In the welded base frame of a vacuum pumping station, this member runs from the left side rail to a channel that carries a pump, and holds up the rear end of a short sill under an instrument rack. Measured from the frame's left front corner, the rail's inner face lies at x = 38.1 mm, the channel's flat web at x = 846 mm, and the sill, 38.1 mm wide and 25.4 mm high, is centred on x = 545 mm and ends at y = 338 mm; all their tops are flush. The sill brings at most 120 N, half the weight of a 24 kg rack, and 30 members are needed a year for indoor use.

This is a beam of 807.9 mm between two flat faces, with one small load 507 mm from its left end. A square tube of 38.1 mm with a 2 mm wall takes it easily: 120 N gives a bending moment of about 23 N m and a stress of about 7 MPa, and it sags by about 0.1 mm.

The flat side gives the sill a square face to be welded to. At 38.1 mm the tube is 12.7 mm higher than the sill, so with flush tops there is room for a weld bead under the sill as well.

Both neighbours are flat and upright, so the ends are sawn square and need no other work. S235 tube welds without preparation. There are no holes.

CAD program (FreeCAD, mm):

```python
"""Cross member along x, with z up. The origin lies on the tube's axis at its left end, not at the frame's corner."""

import FreeCAD as App
import Part
from FreeCAD import Vector

TUBE = 38.1
TUBE_WALL = 2
TUBE_R = 3.5
BEARER_BACK = 21
PUMP_X = 949
LEG_SQUARE = 164
BEARER_X = PUMP_X - LEG_SQUARE / 2  # the pump's left legs, which stand on the channel
CROSS_L = BEARER_X - BEARER_BACK - TUBE


def rounded_bar(wide, high, length, radius):
    bar = Part.makeBox(length, wide, high, Vector(0, -wide / 2, -high / 2))
    long_edges = [e for e in bar.Edges if abs(e.Length - length) < 1e-6]
    return bar.makeFillet(radius, long_edges)


def box_section(wide, high, length):
    outer = rounded_bar(wide, high, length, TUBE_R)
    inner = rounded_bar(wide - 2 * TUBE_WALL, high - 2 * TUBE_WALL, length, TUBE_R - TUBE_WALL)
    return outer.cut(inner)


member = box_section(TUBE, TUBE, CROSS_L)

result = member
Part.show(result)
```
